A press-tending robot and its cabinet stand on a low welded stand. This part is the upright at each corner.

Heights are from the floor, other sizes from the upright's own axis.
- Below: a foot plate, top at 15 mm, 70 mm wide. It starts 35 mm inboard of the axis and runs outward.
- Above: a pad 60 mm wide, underside at 185 mm. It runs inboard over one rail, and the cabinet's post bears down on it 95 mm inboard of the axis.
- Two rails at right angles, 40 wide and 60 high, tops at 185 mm. Each ends 30 mm from the axis, with its centre line 4 mm outboard.
- Load: 3.1 kN down in an emergency stop. 1.8 kN sideways when the arm runs onto its turning stop.
- Oily press-shop floor.
- 800 a year.

The upright fills the gap from 15 to 185 mm, so it is 170 long. The rails end 30 mm from the axis on two sides, which makes it 60 square. On the 70 mm foot that leaves a 5 mm ledge for the weld.

I saw it from 60 x 60 x 3 hollow section in S235, which welds readily and needs no further work. The corner radius is 6, so each side has a flat of 48 mm. A 40 mm rail set 4 mm outboard just stays on that flat.

The free height under the rails is 110 mm. Taken as a cantilever, 1.8 kN x 110 gives 200 N m. On a section modulus of 11.7 cm³ that is 17 MPa, and the downward load adds 5. That load lands 95 mm inboard, so it also bends the upright by up to 3.1 kN x 95, or 295 N m, which is 25 MPa more. The sum is 47 MPa, a fifth of the yield strength. Strength is not the limit; the wall is there for welding and stiffness. It is painted with the finished stand.

The part in build123d (millimetres):

```python
"""Stand leg. Z = 0 is its lower end, on the foot plate, 15 mm above the floor."""

from typing import NamedTuple
from build123d import *

class Tube(NamedTuple):
    """EN 10219 hollow section, along Z."""
    w: float
    h: float
    wall: float
    length: float

    def corner(self):
        return 2 * self.wall


FOOT_T = 15
LEG = 60
STAND_Z = 185
STAND_LEG = Tube(LEG, LEG, 3, STAND_Z - FOOT_T)
size = STAND_LEG

with BuildPart() as length:
    with BuildSketch():
        RectangleRounded(size.w, size.h, size.corner())
        RectangleRounded(size.w - 2 * size.wall, size.h - 2 * size.wall, size.corner() - size.wall, mode=Mode.SUBTRACT)
    extrude(amount=size.length)

result = length.part
```
